Both sides of the minibus need a cover over the steel sill, against stones, salt and view. Take x from the centreline, y from the middle of the bus and z from the road.

The sill is a box tube with its outer face at x 1,020, its underside at z 175 and its top at z 275; it runs from y -1,200 to +1,200. The body panels above end at z 262, with their outer face at x 1,028. From y about -1,000 and +1,050 toward the wheel arches they flare out, by up to 18 mm. On the right these include the door skins, which move straight outward. At that height the front wheel arch begins at y -1,241 and the rear one at +1,299.

Keep at least 150 mm over the road with the bus empty. Water must not stay behind the cover. Temperatures run from -20 to +40 °C. We need twenty a year, ten for each side.

An angle covers the two faces that show, so this is a flat ABS strip, 4 mm thick, laser-cut and folded once with a 6 mm inside radius. It is painted dark.

The upright leg is 91 mm high and lies on a 4 mm polyurethane bead on the sill's outer face. That puts it flush with the panels at x 1,028, with 4 mm between their edges, so the door skins leave freely. Only near the wheel arches do the panels flare out past it. That leaves a slot of up to 14 mm behind their lower edge, where spray can reach the top 17 mm of the sill's face and only paint protects it. There the cover alone fails to keep off salt and stones, so when it is fitted, that strip of the sill is brushed with seam sealant. The lower leg reaches 62 mm inward. It is not bonded, and water can leave through the gap over it. A level leg would hold some of that water, so the angle between the legs is 93° and the lower one falls 3 mm inward; the gap widens from 4 to 7 mm. The bead, 28 mm high, ends 19 mm below the cover's top edge and leaves a groove there, which would hold water too. When the cover is fitted, the groove is therefore filled up to the edge with the same polyurethane. The underside is 167 mm above the road, and 164 mm at its inner edge.

The length is 2,470 mm, equal about the middle. The same piece, turned round, therefore fits the other side, and one drawing serves all twenty. The price is about 64 mm left open before the rear arch. Nothing abuts the ends, but the bead ties the ABS to steel, which grows far less: 0.012 against about 0.09 mm per metre and degree. If it is fitted at 20 °C, each end, 1.2 m from the middle, moves at most 3.7 mm against the sill at -20 °C, and 5.1 mm if the sun heats the dark paint to 70 °C while the sill behind it is at 40 °C. That shears the 4 mm bead and the filling above it, and stretches both by about 60%; such adhesive tears only at several times its length.

The part in build123d (millimetres):

```python
"""Sill cover."""

from math import copysign, radians, tan
from build123d import *

HALF_W = 1020
FRONT_AXLE = -1700
REAR_AXLE = 1750
SILL_BOTTOM = 175
BEAD = 4
X, Y, Z = Vector(1, 0, 0), Vector(0, 1, 0), Vector(0, 0, 1)
SKIN = 4
SEAM = 4
HEM = 262
ARCH_Y = (FRONT_AXLE + 28, REAR_AXLE - 20)
ARCH_R = 437
FALL = 3  # of the lower leg toward its inner edge, so that water runs off; degrees


def folded(points, t, plane, deep, r=None):
    """Feature: sheet of thickness t along a mid-line, bent with inside radius r, extruded along the plane's Z axis."""
    points, r = [Vector(*p) for p in points], r or t
    ways = [(b - a).normalized() for a, b in zip(points, points[1:])]
    ends, edges = [], []
    for half in (t / 2, -t / 2):
        here = first = points[0] + Z.cross(ways[0]) * half
        for corner, a, b in zip(points[1:], ways, ways[1:]):
            hand, angle = copysign(1, a.cross(b).Z), radians(a.get_angle(b))
            start = corner - a * (r + t / 2) * tan(angle / 2)
            centre, radius = start + Z.cross(a) * hand * (r + t / 2), r + t / 2 - hand * half
            arc = [centre - Z.cross(w).normalized() * hand * radius for w in (a, a + b, b)]
            edges += [Edge.make_line(here, arc[0]), Edge.make_three_point_arc(*arc)]
            here = arc[2]
        ends.append((first, points[-1] + Z.cross(ways[-1]) * half))
        edges.append(Edge.make_line(here, ends[-1][1]))
    edges += [Edge.make_line(a, b) for a, b in zip(*ends)]
    extrude(plane * Face(Wire.combine(edges)[0]), deep, dir=plane.z_dir)


def across_y(y):
    """Sketch plane with (x, z) that is extruded toward -y."""
    return Plane((0, y, 0), X, -Y)


x, z, long = HALF_W + BEAD + SKIN / 2, SILL_BOTTOM - BEAD - SKIN / 2, -ARCH_Y[0] - ARCH_R
with BuildPart() as cover:
    folded([(x, HEM - SEAM), (x, z), (x - 60, z - 60 * tan(radians(FALL)))], SKIN, across_y(long), 2 * long, 6)

result = cover.part
```
